Stacked 25 mm long, these sheets form the iron of a six-pole servo motor's stator; 75,000 are needed a year. The stack is shrunk into an aluminium housing with a 75 H7 bore that may reach 100 °C, and it surrounds a rotor of 38.8 mm that turns at up to 6,200 rpm, with magnets 53 degrees wide that put 0.85 T into the air gap. It must hold eighteen coil sides, evenly spaced, each of 175 wires of 0.4 mm that fill 27 mm² with their enamel and go in from the bore, plus 0.25 mm of insulation round each; the peak torque is 2.1 N m.

The field reverses at 310 Hz at full speed, so the iron has to be thin, insulated sheet: M400-50A, 0.5 thick. At 75,000 a year a progressive die pays.

The bore is 40, for a 0.6 air gap. Each tooth gathers the flux of 7.0 mm of bore; at 3.6 wide it carries 0.85 x 7.0 / 3.6 = 1.65 T, near the steel's knee. Half a pole's flux goes through the yoke, 6 deep behind the slots, at about 1.3 T.

The teeth have parallel sides, so the slots widen outward and offer about 58 mm², enough for wire, insulation and the loose lie of inserted coils. A 2 mm opening lets the wires in.

Six grooves on the outside take the weld seams below the surface. They lie behind teeth, where the yoke has most iron. The outside is 75.10, ground on the welded stack, so the housing still grips it when hot.

The part in CadQuery (millimetres):

```python
"""Stator lamination."""

from math import cos, radians, tan
import cadquery as cq

STATOR_D, STATOR_BORE, STATOR_SHRINK = 75, 40, 0.1
LAMINATION_T = 0.5
SLOTS = 18
SLOT_ANGLE = 360 / SLOTS
TOOTH_W, SLOT_OPENING, SLOT_TOP, SLOT_FLOOR, SLOT_R = 3.6, 2, 21, 31.5, 1
WELD_GROOVES, WELD_GROOVE_D = 6, 3


def slot_corners():
    """A slot along +x between parallel-sided teeth, from its top to its floor."""
    def half(x):
        return x * tan(radians(SLOT_ANGLE / 2)) - TOOTH_W / 2 / cos(radians(SLOT_ANGLE / 2))
    return [
        (SLOT_TOP, -half(SLOT_TOP)),
        (SLOT_FLOOR, -half(SLOT_FLOOR)),
        (SLOT_FLOOR, half(SLOT_FLOOR)),
        (SLOT_TOP, half(SLOT_TOP)),
    ]


def slot_punch():
    """A slot with the opening through which the wires go in."""
    opening_start = STATOR_BORE - SLOT_TOP
    points = [
        (opening_start, -SLOT_OPENING / 2),
        (SLOT_TOP, -SLOT_OPENING / 2),
        *slot_corners(),
        (SLOT_TOP, SLOT_OPENING / 2),
        (opening_start, SLOT_OPENING / 2),
    ]
    return (
        cq.Workplane("XY")
        .polyline(points)
        .close()
        .extrude(LAMINATION_T)
        .edges("|Z")
        .edges(">X")
        .fillet(SLOT_R)
    )


def stator_outline():
    grooves = (
        cq.Workplane("XY")
        .polarArray(STATOR_D / 2 + LAMINATION_T, SLOT_ANGLE / 2, 360, WELD_GROOVES)
        .circle(WELD_GROOVE_D / 2)
        .extrude(LAMINATION_T)
    )
    return (
        cq.Workplane("XY")
        .circle((STATOR_D + STATOR_SHRINK) / 2)
        .circle(STATOR_BORE / 2)
        .extrude(LAMINATION_T)
        .cut(grooves)
    )


part = stator_outline()
slot = slot_punch()
for i in range(SLOTS):
    part = part.cut(slot.rotate((0, 0, 0), (0, 0, 1), i * SLOT_ANGLE))

result = part
```
